Rain must not get past the stick of an outdoor joystick box, yet the stick has to move lightly. Design the flexible seal between panel and shaft. Heights are in mm above the pivot, on the stick's axis.

The panel's seat is at z 12: a recess 49.4 square, with a key 10.4 long on its left side that reaches in to 22.3 from the axis. A frame 44 square presses from above at z 14.5, has a 36 opening, and passes four 7.8 bosses through the seal on a 35 square. The shaft is 7 across and tilts 20° every way; the knob's stem begins at z 38. Inside, a spring 11.8 across and its 13.5 seat, reaching z 31, tilt with the shaft. The box is vented. The whole push at the knob may not exceed 3 N, and the spring alone takes up to 1.2 N of that. From −25 to 50 °C; 5,000 a year.

Silicone of 30 Shore A stays soft at −25 °C, so the seal can be a bellows that adds little to the push. Its wall is only 0.6 mm. The folds swing between 17.5 mm radius outside and 14.5, 13.5 and 11 mm inside, which keeps them off the tilting spring and seat.

The flange is 49 mm square and 3 mm thick, and the frame squeezes it by 0.5 mm, or 17%. Its 7.3 mm holes grip the 7.8 mm bosses. A notch on the left takes the panel's key. At the top, a thick neck with a 6.3 mm bore stretches 11% over the shaft and seals without a clamp; it ends where the knob's stem begins.

I compression mould it between a mandrel and two jaws. The jaws draw away sideways, and the soft folds then strip off the mandrel, so the inner undercuts need no collapsing core.

The part in CadQuery (millimetres):

```python
"""Boot."""

import cadquery as cq

HEIGHT = 42
RECESS = 0.5
PAD = 49
PAD_R = 3
FRAME = 44
NOTCH_L = 11
STEM_FOOT = 38
PIVOT_Z = 29.5
PAD_Z = HEIGHT - RECESS - PIVOT_Z
PAD_T = 3
PAD_SQUEEZE = 0.5
MOUNT = 35
MOUNT_SHOULDER = 7.8
MOUNTS = [(i * MOUNT / 2, j * MOUNT / 2) for i in (-1, 1) for j in (-1, 1)]
BOOT_WALL, NECK_D, NECK_BORE, NECK_Z = 0.6, 10, 6.3, 33  # silicone of 30 Shore A
FOLD_R, FOLD_Z, FOLD_RISE, FOLD_ROUND = [17.5, 14.5, 17.5, 13.5, 17.5, 11], 19, 3.5, 1.2  # clear of the tilted spring
FOLDS = [(r, z) for k, r in enumerate(FOLD_R) for z in (FOLD_Z + (k - 1) * FOLD_RISE + 0.5 if k else PAD_Z, FOLD_Z + k * FOLD_RISE)]
FOLDS += [(NECK_D / 2 - 1, FOLDS[-1][1] + 0.5)]

pad = (
    cq.Workplane("XY", origin=(0, 0, PAD_Z))
    .box(PAD, PAD, PAD_T, centered=(True, True, False))
    .edges("|Z")
    .fillet(PAD_R)
    .faces(">Z")
    .edges()
    .chamfer((PAD - FRAME) / 2 - 0.2)
)
pad = (
    pad.cut(
        cq.Workplane("XY", origin=(-PAD / 2, 0, PAD_Z))
        .box(PAD - FRAME, NOTCH_L, PAD_T, centered=(True, True, False))
    )
    .cut(
        cq.Workplane("XY", origin=(0, 0, PAD_Z))
        .pushPoints(MOUNTS)
        .circle((MOUNT_SHOULDER - PAD_SQUEEZE) / 2)
        .extrude(PAD_T)
    )  # tight round the frame's bosses
    .cut(cq.Workplane("XY", origin=(0, 0, PAD_Z)).circle(FOLD_R[0]).extrude(PAD_T))
)

# bellows and neck
# the middle line of the wall, closed below the pad and inside the neck, where the band is trimmed off
below = PAD_Z - 3
corners = [(FOLDS[-1][0], below), (FOLD_R[0], below)] + FOLDS[1:]
outline = cq.Wire.makePolygon([cq.Vector(r, 0, z) for r, z in corners], close=True)
outline = outline.fillet2D(FOLD_ROUND, [v for v in outline.Vertices() if v.toTuple()[0] > NECK_D / 2])
bellows = (
    cq.Workplane("XZ")
    .newObject(outline.offset2D(BOOT_WALL / 2) + outline.offset2D(-BOOT_WALL / 2))
    .toPending()
    .revolve(360, (0, 0, 0), (0, 1, 0))
    .intersect(
        cq.Workplane("XY", origin=(0, 0, PAD_Z))
        .circle(PAD / 2)
        .circle(NECK_D / 2 - 0.5)
        .extrude(HEIGHT)
    )
)
neck = (
    cq.Workplane("XY", origin=(0, 0, NECK_Z))
    .circle(NECK_D / 2)
    .circle(NECK_BORE / 2)
    .extrude(STEM_FOOT - NECK_Z)
)

result = pad.union(bellows).union(neck)
```
